Main half of the case of a toy car's drive axle. Datum: axle at the centre seam; x rear, y up, z right as seen from the front of the car; mm.

- Left shell meets it at z = 0, with a lip 38.7 across and 1.2 high that enters the drum except at the gear window, and 4 mm spigots at (−7.3, 22.3), (−13.5, −19.3), (30.5, −13.8), (30.5, −3) and (−42.3, 0).
- Motor: 24 mm can, 18.3 across its flats, one of which faces the counter pin; axis (26.5, 21.9), face z = 6.4, boss 6.15, two M2 holes 11.5 apart on a line at 107 degrees from x.
- Counter gear: 2 mm pin at (13.5, 18), wheel 22.9 across.
- Final gear on the axle: 35.5 across, z = 9.2 to 14.2.
- Bushes on the axle: 13.26 across, 12 across flats, up to z = 27.4; 7.06 across, 6.2 across flats, 6 long, flange at z = 50.5.
- Gear cover at z = 8.5, screwed at (42.2, 26.2) and (30.5, 6).
- Motor housing at z = 0, spigots at (39.8, 33.8) and (13.2, 33.8).
- Car: 5 mm pivot pin at (−42.3, 0), z = 21 to 30.5; 5 mm strut eye at (12.4, 6), z = 32.2 to 40.6, carrying 5 N.
- Grit, no water; 100,000 a year.

Both gear centres depend on this part, so one ABS moulding holds the motor and the counter pin. The motor's plate is 2.1 mm thick with a 6.25 mm pilot hole. The pin presses into a 1.97 mm seat 5.3 mm long.

Everything draws along the axle. The drum is 40.6 mm across with a 1.8 mm wall, which leaves room round the final gear. The counter gear reaches into it through a window that the two mould halves shut off, so no slide is needed.

A ribbed cone carries the wheel bush out to z = 50.5, and flats in both bush seats stop the bushes turning. A wall round the motor's pocket separates the gears from the vented side.

The arm is a 3.2 mm plate with a spine at the seam. It ends in a 9.2 mm bar, bored 5.1 mm at the floor for the pivot pin. The strut pin is 4.9 mm across on a ribbed, cored foot. At 5 N its root sees about 3.5 MPa, little for ABS.

The part in build123d (millimetres):

```python
"""Right shell."""

import functools
from math import acos, atan2, copysign, cos, degrees, hypot, radians, sin, tan
from build123d import *

def polar(radius, angle, about=(0, 0)):
    return about[0] + radius * cos(radians(angle)), about[1] + radius * sin(radians(angle))


WALL = 1.8
DRAFT = 0.75  # degrees
SLOPE = tan(radians(DRAFT))
BORE_DRAFT = 0.5  # degrees, on the polished pins of bores that guide
EDGE_R, CORNER_R = 1, 1.5
ROOT_R = 0.6  # inside corners
LEAD_IN = 0.3
GAP = 0.1  # between mouldings that lie side by side
FIT = 0.2  # on the diameter of a spigot or lip
MODULE, FINAL_MODULE = 0.5, 0.6  # first and second stage
PINION_TEETH, WHEEL_TEETH, COUNTER_TEETH, FINAL_TEETH = 10, 44, 17, 58
AXLE = (0, 0)
COUNTER_ANGLE, MOTOR_ANGLE = 53, 17
COUNTER = polar(FINAL_MODULE * (COUNTER_TEETH + FINAL_TEETH) / 2, COUNTER_ANGLE)
MOTOR = polar(MODULE * (PINION_TEETH + WHEEL_TEETH) / 2, MOTOR_ANGLE, COUNTER)
PIVOT = (-42.3, 0)
DRUM_R, DRUM_Z = 20.3, 25
LIP_W, LIP_H = 0.85, 1.2
MIDDLE_Z = 8.5  # the cover's seam
PLATE_Z, MOTOR_PILOT_D = 6.4, 6.25  # the motor's seat
BULKHEAD_R = 15.4  # the wall round the motor's pocket, which shuts the gears off from the vents
LOBE_R = 13.5
HEEL, HEEL_R = (30.5, -13.8), 4  # lower rear corner of the gear case
CONE_R, TIP_R, TIP_Z, CONE_BLEND_R = 9, 5.3, 50.5, 2.5
RIB_R, RIB_T, RIB_ANGLES = 14, 1.7, (90, 180, 270)
BRACE_R, BRACE_H = 8.5, 4.5  # ribs inside the drum, which tie the cone to its wall
SEAT_D, SEAT_Z = 13.2, 27.4  # for the carrier's bush
THROAT_Z, LEDGE = 43.5, 0.7  # where the bush's seat begins, and the steps in the cone
ARM_T, ARM_Z = 3.2, 24.7
SPINE_H, SPINE_Z = 7, 1.6
BAR_D, BAR_Z = 9.2, 30.3
BAR_BORE, BAR_BORE_L = 5.1, 10  # at the floor, alike at both ends, for the car's 5 mm pivot pins
COLLAR_D, COLLAR_Z = 13.2, 1.9
GUSSET_T, GUSSET_Z = 1.2, 5
STUD_AT, STUD_ANGLE = 13.8, 26  # the pins for the car's spring struts
STUD = polar(STUD_AT, STUD_ANGLE)
STUD_D, STUD_Z = 4.9, 40.8
STUD_FOOT_D, STUD_FOOT_Z, STUD_RIB_R = 5.6, 32, 18.8
CASE_SCREW = (2.6, 10)
MOTOR_SCREW = (2.2, 9.5)
BAR_SCREW = (2.2, 9.5)  # its head passes the pivot bar's bore
FACE_SCREW = (2, 4)
STUD_SCREW = (2.3, 8)
PILOT = 0.8  # of the screw's diameter
SCREW_PLAY = 0.2
HEAD_ROOM = 2  # counterbore over the screw's diameter
SCREW_SEAT = 3  # plastic under a head
BOSS_D = 6.2
POCKET_D, POCKET_Z = 8.4, 7.3
TOP_BOSS = polar(23.5, 108)
CHIN_BOSS = polar(23.5, 235)
BACK_BOSS = (HEEL[0], -3)
CASE_SCREWS = (TOP_BOSS, CHIN_BOSS, HEEL, BACK_BOSS)
SEAM_SCREWS = [(centre, CASE_SCREW) for centre in CASE_SCREWS] + [(PIVOT, BAR_SCREW)]
SPIGOT_D, SPIGOT_H = 4, 1
COVER_WALL = 1.5
EAR = (42.2, 26.2)
LOW_EAR = (HEEL[0], 6)
PIN_BOSS_D = 4.6
COUNTER_PIN_Z = 3.2
PIN_SEAT_D = 1.97
BARREL_R = 14.8
ROOF_H = 15
ROOF_END = 5.3
ROD_R, ROD_PITCH = 3.1, 26.6
RODS = [(MOTOR[0] + side * ROD_PITCH / 2, MOTOR[1] + ROOF_H - ROD_R) for side in (1, -1)]
HAUNCH = (8.5, 6)  # where the roof's sides run into the barrel
EAVE = 1.3  # the roof's rear edge stands out so far
VENTS = 5
VENT_PITCH = 5.5
MID_VENT_W = 2.2
FLUTE_DEPTH = 0.7
MOTOR_HOLE_PITCH = 11.5
FACE_SCREWS = [polar(side * MOTOR_HOLE_PITCH / 2, MOTOR_ANGLE + 90, MOTOR) for side in (1, -1)]
HUB_BUSH_AF = 12
BUSH_SEAT_D = 7
BUSH_AF = 6.2


def belt_line(*circles):
    """The face inside a belt laid counter-clockwise round circles, each (centre, radius)."""
    pairs = list(zip(circles, circles[1:] + circles[:1]))
    normals = [degrees(atan2(b[1] - a[1], b[0] - a[0]) - acos((ra - rb) / hypot(b[0] - a[0], b[1] - a[1]))) for (a, ra), (b, rb) in pairs]
    edges = []
    for ((a, ra), (b, rb)), before, normal in zip(pairs, normals[-1:] + normals[:-1], normals):
        middle = before + (normal - before) % 360 / 2
        edges.append(Edge.make_three_point_arc(*(polar(ra, angle, a) for angle in (before, middle, normal))))
        edges.append(Edge.make_line(polar(ra, normal, a), polar(rb, normal, b)))
    return Face(Wire(edges))


def drafted(start, end, *circles, edge=0):
    """A prism on the belt line of the circles, from z = start, narrowing by the draft to z = end, where its edge may be rounded."""
    height = abs(end - start)
    if len(circles) == 1:
        (centre, radius), = circles
        solid = Solid.make_cone(radius, radius - SLOPE * height, height, Plane(origin=centre))
    else:
        solid = Solid.extrude_taper(belt_line(*circles), (0, 0, height), DRAFT)
    if edge:
        solid = solid.fillet(edge, solid.faces().sort_by(Axis.Z)[-1].edges())
    return (solid if end > start else solid.mirror(Plane.XY)).translate((0, 0, start))


def socket(floor, mouth, *circles):
    """A drafted hollow that has the circles' size at its floor."""
    return drafted(mouth, floor, *((centre, radius + SLOPE * abs(mouth - floor)) for centre, radius in circles))


def flats(start, end, across):
    """What two drafted flats take off a round seat on the axle; they lie so far apart at z = start."""
    slab = drafted(start, end, *(((side * across, 0), across / 2) for side in (1, -1)))
    return rod(start, end, AXLE, 2 * across) - slab


def rod(start, end, centre, diameter):
    return Solid.make_cylinder(diameter / 2, abs(end - start), Plane(origin=(*centre, min(start, end))))


def turned(*points):
    """The solid of revolution about z of a polygon of (radius, z)."""
    return Solid.revolve(Face(Wire.make_polygon([(r, 0, z) for r, z in points])), 360, Axis.Z)


def lead_in(centre, diameter, mouth, way):
    """The chamfer at a bore's mouth; the bore runs from there along z (way 1) or against it (-1)."""
    return turned((0, 0), (diameter / 2 + LEAD_IN, 0), (diameter / 2 - LEAD_IN, 2 * way * LEAD_IN), (0, 2 * way * LEAD_IN)).translate((*centre, mouth))


def guide_bore(centre, diameter, floor, mouth):
    """A bore that has its diameter at z = floor and the least draft, with a lead-in at its mouth."""
    r, lead = diameter / 2 + tan(radians(BORE_DRAFT)) * (abs(mouth - floor) - LEAD_IN), copysign(LEAD_IN, floor - mouth)
    return turned((0, floor), (diameter / 2, floor), (r, mouth + lead), (r + LEAD_IN, mouth), (0, mouth)).translate((*centre, 0))


def spigot(centre, face, way=1):
    """A hollow peg round a screw, which locates the next moulding."""
    height = way * SPIGOT_H
    return turned((0, 0), (SPIGOT_D / 2, 0), (SPIGOT_D / 2 - GAP, height), (0, height)).translate((*centre, face))


def spigot_seat(centre, face):
    return rod(face, face + SPIGOT_H + GAP, centre, SPIGOT_D + FIT)


def pilot_hole(centre, screw, mouth, depth):
    """A hole for a tapping screw, with a lead-in; the depth's sign gives its way along z."""
    r, lead = PILOT * screw[0] / 2 + SLOPE * screw[1] / 3, LEAD_IN * depth / abs(depth)
    return turned((0, 0), (r + LEAD_IN, 0), (r, lead), (r - SLOPE * abs(depth), depth), (0, depth)).translate((*centre, mouth))


def screw_hole(centre, screw, start, mouth):
    """A clearance hole from z = start, counterbored beyond the head's seat up to z = mouth."""
    seat = start + SCREW_SEAT
    return rod(start, seat, centre, screw[0] + SCREW_PLAY).fuse(socket(seat, mouth, (centre, HEAD_ROOM * screw[0] / 2)))


def fin(angle, thickness, start, *edge, about=AXLE):
    """A drafted radial rib from z = start, whose free edge runs through (radius, z) points."""
    reach, end = max(r for r, _ in edge), edge[-1][1]
    blade = drafted(start, end, (AXLE, thickness / 2), (polar(reach + thickness, angle), thickness / 2))
    return (blade & turned((0, start), (edge[0][0], start), *edge, (0, end))).translate((*about, 0))


def gear_box(inset=0.0):
    """The square-backed lower part of the gear case."""
    return [(centre, HEEL_R - inset) for centre in ((0, HEEL[1]), HEEL, (HEEL[0], MOTOR[1]))]


def roof(grow=0.0):
    haunches = [(MOTOR[0] + side * HAUNCH[0], MOTOR[1] + HAUNCH[1]) for side in (-1, 1)]
    return [(centre, ROD_R + grow) for centre in RODS + haunches]


def eave():
    x, y = RODS[0]
    return [((x, y), ROD_R - 2 * GAP), ((x + EAVE + 1, y), ROD_R - 1)]


def loft_line(width):
    """The square room between the motor's axis and the roof."""
    half, top = width / 2 - EDGE_R, ROOF_H - WALL - EDGE_R
    return [((MOTOR[0] + x, MOTOR[1] + y), EDGE_R) for x, y in ((half, top), (-half, top), (-half, 0), (half, 0))]


def vent_places():
    return [MOTOR[0] + (k - (VENTS - 1) / 2) * VENT_PITCH for k in range(VENTS)]


def roof_slot(x, width, start, end, depth):
    """A slot with round ends, sunk into the roof from above."""
    plane = Plane(origin=(x, MOTOR[1] + ROOF_H - depth, 0), x_dir=(0, 0, 1), z_dir=(0, 1, 0))
    return Solid.extrude(plane * belt_line(((start + width / 2, 0), width / 2), ((end - width / 2, 0), width / 2)), (0, depth + 1, 0))


@functools.cache
def shell_limbs():
    """What both shells carry: half of the arm and the pivot bar, an axle cone and a spring pin."""
    root, foot = DRUM_Z - CORNER_R, CONE_R + CONE_BLEND_R
    with BuildPart() as limbs:
        with BuildSketch(Plane.XZ) as cone:
            Polygon((0, root), (foot, root), (foot, DRUM_Z), (CONE_R, DRUM_Z), (TIP_R, TIP_Z), (0, TIP_Z), align=None)
            fillet(cone.vertices().sort_by_distance((CONE_R, DRUM_Z))[0], CONE_BLEND_R)
        revolve(axis=Axis.Z)
        add(drafted(0, ARM_Z, (PIVOT, ARM_T / 2), (AXLE, ARM_T / 2), edge=EDGE_R / 2))
        add(drafted(0, SPINE_Z, (PIVOT, SPINE_H / 2), (AXLE, SPINE_H / 2), edge=EDGE_R / 2))
        add(drafted(0, BAR_Z, (PIVOT, BAR_D / 2), edge=EDGE_R / 2))
        add(drafted(0, COLLAR_Z, (PIVOT, COLLAR_D / 2), edge=EDGE_R / 2))
        for angle in (90, 270):
            add(fin(angle, GUSSET_T, 0, (COLLAR_D / 2 - EDGE_R / 3, COLLAR_Z), (BAR_D / 2 - EDGE_R / 3, GUSSET_Z), about=PIVOT))
        for angle in RIB_ANGLES:
            add(fin(angle, RIB_T, root, (RIB_R, DRUM_Z), (TIP_R - LEAD_IN, TIP_Z - EDGE_R)))
        add(drafted(root, STUD_FOOT_Z, (STUD, STUD_FOOT_D / 2)))
        add(drafted(STUD_FOOT_Z, STUD_Z, (STUD, STUD_D / 2)))
        add(fin(STUD_ANGLE, RIB_T, root, (STUD_RIB_R, DRUM_Z), (STUD_AT + STUD_D / 2, STUD_FOOT_Z - GAP)))
        add(pilot_hole(STUD, STUD_SCREW, STUD_Z, -STUD_SCREW[1] - 1), mode=Mode.SUBTRACT)
        add(guide_bore(PIVOT, BAR_BORE, BAR_Z - BAR_BORE_L, BAR_Z), mode=Mode.SUBTRACT)
    return limbs.part


def axle_way():
    """The hollow of a cone, with a keyed seat for a bush at each end."""
    seat, bush, floor = SEAT_D / 2, BUSH_SEAT_D / 2, DRUM_Z - WALL
    bore = turned((0, floor - 1), (seat + LEAD_IN, floor - 1), (seat + LEAD_IN, floor), (seat, floor + LEAD_IN), (seat - SLOPE * (SEAT_Z - floor), SEAT_Z), (seat - LEDGE, SEAT_Z),
                  (bush + LEDGE, THROAT_Z), (bush - SLOPE * (TIP_Z - THROAT_Z), THROAT_Z), (bush, TIP_Z - LEAD_IN), (bush + LEAD_IN, TIP_Z), (0, TIP_Z))
    return bore - flats(floor, SEAT_Z, HUB_BUSH_AF + FIT) - flats(TIP_Z, THROAT_Z, BUSH_AF + FIT)


def braces():
    floor = DRUM_Z - WALL
    return [drafted(floor + GAP, floor - BRACE_H, *((polar(r, angle), GUSSET_T / 2) for r in (BRACE_R, DRUM_R - WALL))) for angle in RIB_ANGLES]


def stud_core():
    """Cores a spring pin's foot out from inside the drum."""
    return drafted(DRUM_Z - WALL - 1, STUD_FOOT_Z - WALL, (STUD, STUD_FOOT_D / 2 - COVER_WALL))


def gear_window():
    """Where the counter gear reaches through the drum's wall."""
    return drafted(0, DRUM_Z - WALL, (COUNTER, LOBE_R - COVER_WALL + GAP)) & drafted(0, DRUM_Z, (AXLE, DRUM_R + GAP))


def motor_pocket():
    """The motor's room under its plate."""
    with BuildPart() as room:
        add(drafted(0, PLATE_Z, (MOTOR, BARREL_R - WALL)))
        add(drafted(0, ROOF_END - WALL, *loft_line(ROD_PITCH - POCKET_D + WALL)))
        add(socket(0, PLATE_Z, (COUNTER, PIN_BOSS_D / 2)), mode=Mode.SUBTRACT)
    return room.part


def middle_room():
    """The hollow under the motor plate, between the drum, the bulkhead and the outer wall."""
    with BuildPart() as room:
        add(drafted(0, PLATE_Z, *gear_box(WALL)))
        add(drafted(0, PLATE_Z, (COUNTER, LOBE_R - WALL)))
        add(socket(0, PLATE_Z, (AXLE, DRUM_R - GAP)), mode=Mode.SUBTRACT)
        add(socket(0, PLATE_Z, (MOTOR, BULKHEAD_R)), mode=Mode.SUBTRACT)
        add(socket(0, PLATE_Z, *roof(BULKHEAD_R - BARREL_R)), mode=Mode.SUBTRACT)
        for centre, diameter in ((HEEL, POCKET_D), (BACK_BOSS, POCKET_D), (LOW_EAR, BOSS_D), (COUNTER, BOSS_D)):
            add(socket(0, PLATE_Z, (centre, diameter / 2)), mode=Mode.SUBTRACT)
    return room.part


with BuildPart() as shell:
    add(drafted(0, DRUM_Z, (AXLE, DRUM_R), edge=CORNER_R))
    add(shell_limbs())
    # Middle section: gear lobe, motor pocket, the roof's end, screw pockets
    add(drafted(0, MIDDLE_Z, *gear_box()))
    add(drafted(0, MIDDLE_Z, (COUNTER, LOBE_R)))
    add(drafted(0, MIDDLE_Z, (MOTOR, BARREL_R)))
    add(drafted(0, MIDDLE_Z, (EAR, BOSS_D / 2)))
    add([drafted(0, ROOF_END, *roof(), edge=LEAD_IN), drafted(0, ROOF_END - LEAD_IN, *eave())])
    for centre in (TOP_BOSS, CHIN_BOSS):
        add(drafted(0, POCKET_Z, (centre, POCKET_D / 2), (AXLE, POCKET_D / 2), edge=EDGE_R / 2))
    for x in vent_places()[1:-1]:
        add(roof_slot(x, MID_VENT_W, -MID_VENT_W, 2 * MIDDLE_Z, FLUTE_DEPTH), mode=Mode.SUBTRACT)
    # Hollows
    add(drafted(0, DRUM_Z - WALL, (AXLE, DRUM_R - WALL), edge=ROOT_R), mode=Mode.SUBTRACT)
    add([axle_way(), stud_core(), motor_pocket(), middle_room(), gear_window()], mode=Mode.SUBTRACT)
    add(braces())
    add(rod(0, LIP_H + GAP, AXLE, 2 * (DRUM_R - WALL + LIP_W) + FIT), mode=Mode.SUBTRACT)
    # The motor's pilot and screw holes, and the counter pin's seat: one moulding holds both centres
    add([rod(PLATE_Z, MIDDLE_Z, MOTOR, MOTOR_PILOT_D), lead_in(MOTOR, MOTOR_PILOT_D, PLATE_Z, 1)], mode=Mode.SUBTRACT)
    add([rod(PLATE_Z, MIDDLE_Z, centre, FACE_SCREW[0] + SCREW_PLAY) for centre in FACE_SCREWS], mode=Mode.SUBTRACT)
    add([rod(COUNTER_PIN_Z, MIDDLE_Z, COUNTER, PIN_SEAT_D), lead_in(COUNTER, PIN_SEAT_D, MIDDLE_Z, -1)], mode=Mode.SUBTRACT)
    # Screw holes
    for centre, screw in SEAM_SCREWS:
        add([screw_hole(centre, screw, 0, BAR_Z - BAR_BORE_L if centre == PIVOT else MIDDLE_Z), spigot_seat(centre, 0)], mode=Mode.SUBTRACT)
    for centre in RODS:
        add([screw_hole(centre, MOTOR_SCREW, 0, ROOF_END), spigot_seat(centre, 0)], mode=Mode.SUBTRACT)
    for centre in (EAR, LOW_EAR):
        add(spigot(centre, MIDDLE_Z))
        add(pilot_hole(centre, CASE_SCREW, MIDDLE_Z + SPIGOT_H, -MIDDLE_Z - SPIGOT_H), mode=Mode.SUBTRACT)

result = shell.part
```
